- Rear bearing of a friction tuning peg, at the back of a wooden peghead. It guides the peg's post and gives a friction washer its seat.
- Datum: the peghead's back face; distances run outward from it.
- Wood: an 8 mm hole, 11 mm deep, whose far 5 mm is taken by another sleeve.
- Post: 5.95 mm round, turning; it becomes a 4.6 mm square 2 mm out.
- Fibre washer: 12 mm outside, 1 mm thick.
- Button: a round hub, 10.6 mm across, presses on the washer with its face 3 mm out. Its wings sweep a 20 mm circle from 6 mm out.
- Squeeze about 75 N. Friction tries to turn the part with the post, by up to 0.1 N m.
- The wood shrinks and swells.
- Four per instrument, 3,200 a year.

A turning post would soon wear a plain wooden hole oval, so the bearing is brass, C360, turned from bar in two set-ups and nickel-plated.

The sleeve is 8.1 mm over its knurl for the 8 mm hole. Pressed in, it cannot turn with the post. It is 5 mm long, so 1 mm stays free before the other sleeve, and its end is tapered to start straight. The bore is 6 mm, a running fit on the post.

The flange is 15 mm across and spreads the squeeze over 126 mm² of wood, 0.6 MPa, so it does not sink in. A recess, 12.3 mm wide and 2 mm deep, centres the fibre washer and takes in 1 mm of the hub, which hides the washer. Its floor is 2 mm thick and puts the hub's face where it belongs. The whole stands 4 mm high, 2 mm below the button's wings.

The part in FreeCAD (millimetres):

```python
"""Friction cup."""

import FreeCAD as App
import Part
from FreeCAD import Vector

SLEEVE_D = 8.1
SLEEVE_L = 5
PEG_BORE = 6
SLEEVE_LEAD = (0.3, 0.8)
FLANGE_BREAK = 0.5
CUP_D = 15
CUP_H = 4
CUP_BORE = 12.3
CUP_FLOOR = 2


def turned(*points):
    """A half section (radius, z), revolved about z."""
    outline = [Vector(r, 0, z) for r, z in points]
    face = Part.Face(Part.makePolygon(outline + [outline[0]]))
    return face.revolve(Vector(0, 0, 0), Vector(0, 0, 1), 360)


def flanged(d, height):
    """A sleeve for the peghead's hole, under a flange that stands on z = 0."""
    return turned((PEG_BORE / 2, -SLEEVE_L), (SLEEVE_D / 2 - SLEEVE_LEAD[0], -SLEEVE_L), (SLEEVE_D / 2, SLEEVE_LEAD[1] - SLEEVE_L), (SLEEVE_D / 2, 0),
                  (d / 2, 0), (d / 2, height - FLANGE_BREAK), (d / 2 - FLANGE_BREAK, height), (PEG_BORE / 2, height))


cup = flanged(CUP_D, CUP_H).cut(
    Part.makeCylinder(CUP_BORE / 2, CUP_H, Vector(0, 0, CUP_FLOOR))
)

result = cup
Part.show(result)
```
